- Job: fills the nose opening of a toy quadcopter and carries its two lamps.
- Datum: x from the middle, y forward from the opening's rear ledge, z up from its lower ledge, in mm.
- The opening is 6 high between two body shells that close on it from above and below. The rounded nose reaches y = 7.1.
- The upper shell's front wall reaches 1.2 in from the nose's outline, with free space behind it.
- Lamps: 3 mm LEDs at x = ±17.2, z = 3, pushed in from behind.
- Each has a clear lens, 3.7 in diameter with a 1.3 deep seat, fitted from the front.
- A camera housing 27 wide stands behind the opening up to y = 3.9. The camera itself, 18 wide, needs the space below z = 3.05 free right through.
- It takes nose-first bumps. 100,000 a year.

Two shells already close on this part, so it needs no screws. I trap it between them and add a tab 20 mm wide that rises 1.5 mm behind the upper shell's wall, which stops it from falling forward.

It is moulded in black ABS and opens front to back, so the lamp bores and lens seats need no slides. Each lamp sits in a solid block with a 3.1 mm bore from behind and a 3.8 mm lens seat in front, which leaves 0.1 mm for cement.

Between the blocks the back is hollowed to x = ±14. That clears the sides of the camera housing by 0.5 mm and leaves a face 1.4 mm thick, which just touches the housing's front corners and leans on them in a bump. The lower middle is cut away over 18.4 mm for the camera. Twelve upright ribs, 1 mm wide at 2.3 mm pitch, give the grille its look.

The model, in CadQuery:

```python
"""Grille. Drawn with its face up: z is forward, y is down. The opening's rear ledge is at z = 61.5, its lower ledge at y = -28.5."""

import math
import cadquery as cq

WALL = 1.0
DRAFT_ANGLE = 0.7
RIB_DRAFT = math.tan(math.radians(DRAFT_ANGLE))
GLUE_GAP = 0.1
NOSE = [(0, 69, 90), (18.6, 67.2, 3), (24.6, 50, 8), (25, 22, 10)]
WAIST = (23.1, 11.3, 4)
GRILLE_Y, GRILLE_BOTTOM, GRILLE_TOP, GRILLE_BACK, GRILLE_RIBS, GRILLE_PITCH = 61.5, 28.5, 34.5, 2.3, 12, 2.3
LAMP_X, LAMP_BARREL, LAMP_FRONT_Y, LED_D, GRILLE_HOLLOW = 17.2, 5.8, 68.2, 3, 14  # the barrels take 3 mm LEDs
LAMP_Z = (GRILLE_BOTTOM + GRILLE_TOP) / 2
LENS_D = 3.7
LENS_SEAT = 1.3
PIVOT_Z = 26.5
CAMERA_HALF = 9
CAMERA_R = 5
RECESS_ROOF = PIVOT_Z + CAMERA_R + 0.05


def both(half):
    """A whole outline from its right half."""
    return [*half, *[(-x, *rest) for x, *rest in reversed(half) if x]]


corners = both([*NOSE, WAIST])
plan = cq.Workplane("XZ").polyline([(x, z) for x, z, r in corners]).close().extrude(1)
for x, z, r in corners:
    plan = plan.edges(cq.selectors.NearestToPointSelector((x, -0.5, z))).fillet(r)


def tier(inset, low, high):
    """The plan, moved in by inset, from y = -low to y = -high."""
    return (
        plan.faces(">Y").wires().toPending()
        .offset2D(-inset)
        .extrude(high - low, combine=False)
        .translate((0, -low, 0))
    )


def block(width, back, front, low, high):
    """A plain block, centred on x, from y = -low to y = -high."""
    return (
        cq.Workplane("XZ", origin=(0, -low, 0))
        .center(0, (back + front) / 2)
        .rect(width, front - back)
        .extrude(high - low)
    )


def pin(d, root, tip):
    """A boss or cored hole along z: d at the tip, wider at the root by the draft."""
    high = tip - root
    cone = cq.Solid.makeCone(d / 2 + RIB_DRAFT * high, d / 2, high, cq.Vector(0, 0, root), cq.Vector(0, 0, 1))
    return cq.Workplane(obj=cone)


def grille_room():
    """The hollow behind the grille, between the blocks that hold the lamps."""
    root = GRILLE_Y - 1
    high = LAMP_FRONT_Y - root
    spread = 2 * RIB_DRAFT * high
    return (
        cq.Workplane("XY", origin=(0, -30, root))
        .rect(2 * GRILLE_HOLLOW + spread, 40 + spread)
        .extrude(high, taper=DRAFT_ANGLE)
        .intersect(tier(GRILLE_BACK, 0, 60))
    )


low, high = GRILLE_BOTTOM + 0.02, GRILLE_TOP - 0.05
back, front = GRILLE_Y + 0.1, 70
lean = RIB_DRAFT * (front - back)

ribs = (
    cq.Workplane("XZ", origin=(0, -low, 0))
    .center(0, (66 + front) / 2)
    .rarray(GRILLE_PITCH, 1, GRILLE_RIBS, 1)
    .rect(WALL, front - 66)
    .extrude(high - low)
    .intersect(tier(0.1, low, high))
)
side = (
    cq.Workplane("YZ")
    .polyline([(-low, back), (-low - lean, front), (-high + lean, front), (-high, back)])
    .close()
    .extrude(30, both=True)
)

# a tab behind the upper shell's wall
tab = tier(1.35, high - 2, high + 1.5).intersect(block(20, back, front, low, high + 2))

part = (
    tier(0.9, low, high)
    .union(ribs)
    .intersect(side)
    .union(tab)
    .cut(block(2 * (CAMERA_HALF + 0.2), 0, 80, low - 1, RECESS_ROOF + 0.2))
    .cut(grille_room())
)

barrel = pin(LAMP_BARREL - 0.1, back, LAMP_FRONT_Y)
led = pin(LED_D + GLUE_GAP, GRILLE_Y, LAMP_FRONT_Y - LENS_SEAT)
lens = (
    cq.Workplane("XY", origin=(0, 0, LAMP_FRONT_Y - LENS_SEAT))
    .circle((LENS_D + GLUE_GAP) / 2)
    .extrude(LENS_SEAT + 1)
)
for x in (LAMP_X, -LAMP_X):
    spot = (x, -LAMP_Z, 0)
    part = part.union(barrel.translate(spot)).cut(led.translate(spot)).cut(lens.translate(spot))

result = part
```
